Please design the seal between the robot's hull and its removable deck. The hull holds motors and circuit boards and works in rain down to -20 °C. The deck comes off for service.

Measure from the hull's centre, x across and y along. The rim is flat. Its long sides are plate edges 12.7 mm wide with outer faces at x = ±120. Its ends are sheet edges 4.76 mm wide with outer faces at y = ±350. The deck is a flat 12.7 mm plate of 240 x 700. M6 screws pass through the joint at x = ±113.65, at y = 0, ±95, ±185, ±255 and ±325; there are none along the ends. We build 100 robots a year.

The rim is flat but its ends are only 4.76 mm wide, too narrow for a groove and cord. A flat ring fits both widths. I cut it from 1 mm chloroprene sheet, which stands weather and stays flexible in frost. A flatbed knife plotter needs no die, and 100 a year wouldn't repay one. Don't cut it by laser: chloroprene contains chlorine, and the beam would turn it into hydrogen chloride, which harms lungs and machine.

The outside follows the deck, 240 x 700 with 3 mm corners. The opening is 212.6 x 688.5, so the rubber overhangs the rim inward by 1 mm all round. A slightly shifted gasket still covers the narrow ends.

Eighteen 6.6 mm holes let the M6 screws through and also locate the ring. They leave 4 mm of rubber on the inside and 3 mm on the outside, so the seal runs unbroken past each screw. Clamped to about 0.8 mm, the sheet is squeezed by a fifth. The ends have no screws over 227 mm and rely on the stiff deck, so I'd test those first.

CAD program (CadQuery, mm):

```python
"""Deck gasket."""

import cadquery as cq

HALF = 12.7
SKIN = 4.76
CLEAR = {3: 3.4, 4: 4.5, 5: 5.5, 6: 6.6, 8: 9, 10: 11}
GASKET_SHEET = 1
HULL_X = 120
HULL_Y = 350
SIDE_X = HULL_X - HALF
WALL_Y = HULL_Y - SKIN
DECK_SCREW_Y, EDGE_X = (-325, -255, -185, -95, 95, 185, 255, 325), HULL_X - HALF / 2


def block(size, radius):
    """A box that stands on the XY plane, with round upright edges."""
    return (
        cq.Workplane("XY")
        .box(*size, centered=(True, True, False))
        .edges("|Z")
        .fillet(radius)
    )


DECK_SCREWS = [(x, y) for x in (-EDGE_X, EDGE_X) for y in DECK_SCREW_Y]
STRAP_SCREWS = [(-EDGE_X, 0), (EDGE_X, 0)]

gasket = (
    block((2 * HULL_X, 2 * HULL_Y, GASKET_SHEET), radius=3)
    .cut(block((2 * SIDE_X - 2, 2 * WALL_Y - 2, GASKET_SHEET), radius=3))
    .faces(">Z")
    .workplane(origin=(0, 0, 0))
    .pushPoints(DECK_SCREWS + STRAP_SCREWS)
    .hole(CLEAR[6])
)

result = gasket
```
